This part carries the two charging contacts at the rear of a mobile robot and keeps them insulated from its steel frame.

- It goes under a level steel plate. Datum: the plate's underside, on the robot's centreline.
- Contacts: brass, 15.9 mm across, each with an M5 stud 28 mm long behind its shoulder. Their axes are level and point backward, 31 mm to each side and 17 mm below the plate.
- Each stud also takes two nuts 4.7 mm high and a 0.8 mm cable lug.
- The circuit carries about 29 V and 8 A. The plate is tied to the supply's minus.
- If the robot keeps driving against its dock, the contacts are pushed forward with 100 N in total.
- A shell's floor lies 34 mm below the plate; screw heads must fit above it too.
- Dry indoor use. 150 a year.

At 150 a year an insulating block with four holes isn't worth a tool, so it is printed solid in ABS.

The stud sets the thickness. Of its 28 mm, two nuts and a lug need 10.2, so a 16 mm block leaves 12. The block is 80 mm wide and 28 high. That puts 3 mm of plastic below the contacts' shoulders, and a 4 mm screw head still clears the shell's floor by 2. The brass stays 9 mm below the steel plate.

Two M4 screws pass up through the full height at 18 mm each side, with 8 mm of plastic between each and the nearest stud hole. A docking push of 100 N at 17 mm is 1.7 N m. The block resists by prying on its front edge, 8 mm from the screws, which pulls each with about 106 N. An M4 takes that easily.

The model, in CadQuery:

```python
"""Contact block. Hangs under the bottom plate and insulates the two charging contacts."""

import cadquery as cq

CLEAR = {2.5: 2.9, 3: 3.4, 4: 4.5, 5: 5.5, 6: 6.6}  # clearance holes, ISO 273
SIDES = (-1, 1)
CASTER_H = 73
PLATE_Z = CASTER_H
CONTACT_X = 31
CONTACT_Z = 56
CONTACT_BLOCK, CONTACT_SCREW_X = (80, 16, 28), 18

CONTACT_SCREWS = [(side * CONTACT_SCREW_X, 0) for side in SIDES]

block = (
    cq.Workplane("XY")
    .rect(*CONTACT_BLOCK[:2])
    .extrude(-CONTACT_BLOCK[2])
    .edges("|Z")
    .fillet(3)
    .copyWorkplane(cq.Workplane("XZ", origin=(0, -CONTACT_BLOCK[1] / 2, 0)))
    .pushPoints([(side * CONTACT_X, CONTACT_Z - PLATE_Z) for side in SIDES])
    .hole(CLEAR[5])
    .copyWorkplane(cq.Workplane("XY"))
    .pushPoints(CONTACT_SCREWS)
    .hole(CLEAR[4])
)

result = block
```
